- Body of a small tracked robot; holds everything and carries 6.8 kg on its underside. Outdoors, 100 a year.
- Datum: rear shaft's axis at mid width; x right, y forward, z toward the open top.
- Side walls: inner faces at x ±97. Tracks start at x ±108 and reach 61 mm above and below the axis; keep 25 mm of ground clearance both ways.
- Both sides: 12.7 mm shaft at y 0, with four M4 on a 24 mm square, all sliding ±5.6 mm in y.
- Both sides: motor at y 279.4, z 0, pilot 25, four M4 on a 35 mm circle, at 45 degrees to the floor.
- Right: M4 at y 67 and 100, z ±13, sliding ±7.1; 6.4 mm aerial socket at y 214, z −16.
- Rear wall, inner face y −32: M4 jack screws at x ±92, z 0; switch opening 40 × 21 at x −35, z 15, screws 51 apart.
- Floor: M3 standoffs, 84 × 156 about (0, 216) and 84 × 32 about (−20, 106.5).

Everything bolts to this box, so its holes must agree across four faces. I cut them all in one flat blank of 3.04 mm 5052-H32, which bends well and welds well, then fold up four walls at 4 mm inside radius. Only the aerial's hole is drilled afterwards, because it lies near a bend.

The end walls run the full 200 mm and lap the sides. Their bends widen toward the corners and close them for the TIG weld.

At 59 mm high and centred on the shaft, the tub leaves 31.9 mm of clearance on either face. It is 346 mm long, so it ends inside the tracks.

Sliding parts get slots. The shaft's slot is 13.7 mm wide and the block screws' slots are 4.5 mm. On the 24 mm square that leaves a web of 2.9 mm between them. The motors never slide, so they get round holes, with 25.3 mm for the pilot.

CAD program (build123d, mm):

```python
"""Tub. One blank with four walls bent up. The end walls lap the sides; the corners' TIG welds are drawn as open seams"""

from math import cos, radians, sin, sqrt
from build123d import *

WHEELBASE = 279.4
TUB_W, TUB_H, FRONT_OVERHANG, REAR_OVERHANG, WALL, BEND_R, SEAM_GAP = 200, 59, 31.75, 35, 3.04, 4, 0.2
MITRE_STEPS = 6
TENSION = 5.6  # the axle slides this far each way
BLOCK_PITCH, SHAFT_SLOT_W = 24, 13.7  # the screws' slots are spread, so that the laser leaves a web beside the shaft's
TRACK_JACK_X = 92  # rear wall
SWITCH_AT, SWITCH_WINDOW, WINDOW_R, WELL_SCREW_PITCH = (-35, 15), (40, 21), 4, 51  # rear wall
AERIAL_AT, AERIAL_HOLE = (214, -16), 6.6  # right wall, inside the loop of the track, which guards the aerial
TUB_L, TUB_Y = WHEELBASE + FRONT_OVERHANG + REAR_OVERHANG, (WHEELBASE + FRONT_OVERHANG - REAR_OVERHANG) / 2
WALL_X = TUB_W / 2 - WALL
BOTTOM_Z = -TUB_H / 2
REAR_Y = WALL - REAR_OVERHANG
M3_CLEAR = 3.4
M4_CLEAR = 4.5
MOTOR_CIRCLE = 35
MOTOR_PILOT_HOLE = 25.3
MOTOR_HOLES = [(s * MOTOR_CIRCLE / sqrt(8), t * MOTOR_CIRCLE / sqrt(8)) for s in (-1, 1) for t in (-1, 1)]
CHAIN_ADJUST = 1.5
PLATE_SCREW_YS = (67, 100)
PLATE_SCREW_Z = 13
STANDOFF_D = 4.2
DECK_Y = 216
DECK_PITCH = (84, 156)
PACK_AT = (-20, 106.5)
TRAY_PITCH = (84, 32)
SIDES = (-1, 1)
FOOTED = (Align.CENTER, Align.CENTER, Align.MIN)
HUNG = (Align.CENTER, Align.CENTER, Align.MAX)


def corners(pitch, centre=(0, 0)):
    """The four points of a rectangular hole pattern."""
    return [(centre[0] + s * pitch[0] / 2, centre[1] + t * pitch[1] / 2) for s in SIDES for t in SIDES]


def polar(radius, angle):
    return radius * cos(radians(angle)), radius * sin(radians(angle))


BLOCK_HOLES = corners((BLOCK_PITCH, BLOCK_PITCH))
PLATE_HOLES = [(y, s * PLATE_SCREW_Z) for y in PLATE_SCREW_YS for s in SIDES]
WELL_SCREWS = [(SWITCH_AT[0] + s * WELL_SCREW_PITCH / 2, SWITCH_AT[1]) for s in SIDES]
REAR_HOLES = [(place, M3_CLEAR) for place in WELL_SCREWS] + [((s * TRACK_JACK_X, 0), M4_CLEAR) for s in SIDES]
FLOOR_STANDOFFS = corners(DECK_PITCH, (0, DECK_Y)) + corners(TRAY_PITCH, PACK_AT)


def wall_openings(side):
    """Slots and holes of one side wall: y, z, width, travel along y."""
    return ([(0, 0, SHAFT_SLOT_W, 2 * TENSION), (WHEELBASE, 0, MOTOR_PILOT_HOLE, 0)]
            + [(y, z, M4_CLEAR, 2 * TENSION) for y, z in BLOCK_HOLES]
            + [(y, z, M4_CLEAR, 2 * (TENSION + CHAIN_ADJUST)) for y, z in PLATE_HOLES if side > 0]
            + [(WHEELBASE + y, z, M4_CLEAR, 0) for y, z in MOTOR_HOLES])


def make_tub_wall(length, ear, mitred=False):
    """A wall with its bend, along z about the bend's axis: the floor joins at -y, the wall stands at +x."""
    with BuildPart() as wall:
        if mitred:  # the bend widens toward the ears, and closes the corner for the weld
            for step in range(MITRE_STEPS + 1):
                with BuildSketch(Plane((0, 0, 0), (*polar(1, 90 * step / MITRE_STEPS - 90), 0), (*polar(1, 90 * step / MITRE_STEPS), 0))):
                    with Locations((BEND_R + WALL / 2, 0)):
                        Rectangle(WALL, length + 2 * ear * step / MITRE_STEPS)
            loft()
        else:
            with BuildSketch(Plane.YZ):
                with Locations((-BEND_R - WALL / 2, 0)):
                    Rectangle(WALL, length)
            revolve(axis=Axis.Z, revolution_arc=90)
        with Locations((BEND_R, 0)):
            Box(WALL, TUB_H - BEND_R - WALL, length + 2 * ear, align=(Align.MIN, Align.MIN, Align.CENTER))
    return wall.part


flat_w, flat_l = TUB_W - 2 * (BEND_R + WALL), TUB_L - 2 * (BEND_R + WALL)
axis_z = BOTTOM_Z + WALL + BEND_R
side_wall, end_wall = make_tub_wall(flat_l, BEND_R - SEAM_GAP), make_tub_wall(flat_w, BEND_R + WALL, mitred=True)
with BuildPart() as tub:
    with Locations((0, TUB_Y, BOTTOM_Z)):
        Box(flat_w, flat_l, WALL, align=FOOTED)
    for s in SIDES:
        add(Plane((s * flat_w / 2, TUB_Y, axis_z), (s, 0, 0), (0, -s, 0)) * side_wall)
        add(Plane((0, TUB_Y + s * flat_l / 2, axis_z), (0, s, 0), (s, 0, 0)) * end_wall)
    for side in SIDES:
        with BuildSketch(Plane.YZ.offset(side * WALL_X)):
            for y, z, width, travel in wall_openings(side):
                with Locations((y, z)):
                    SlotCenterToCenter(travel, width) if travel else Circle(width / 2)
        extrude(amount=side * WALL, mode=Mode.SUBTRACT)
    with Locations(Plane.YZ.offset(TUB_W / 2) * Pos(*AERIAL_AT)):
        Cylinder(AERIAL_HOLE / 2, WALL, align=HUNG, mode=Mode.SUBTRACT)
    with BuildSketch(Plane.XZ.offset(-REAR_Y)):
        for place, diameter in REAR_HOLES:
            with Locations(place):
                Circle(diameter / 2)
        with Locations(SWITCH_AT):
            RectangleRounded(*SWITCH_WINDOW, WINDOW_R)
    extrude(amount=WALL, mode=Mode.SUBTRACT)
    with BuildSketch(Plane.XY.offset(BOTTOM_Z)):
        with Locations(*FLOOR_STANDOFFS):
            Circle(STANDOFF_D / 2)
    extrude(amount=WALL, mode=Mode.SUBTRACT)

result = tub.part
```
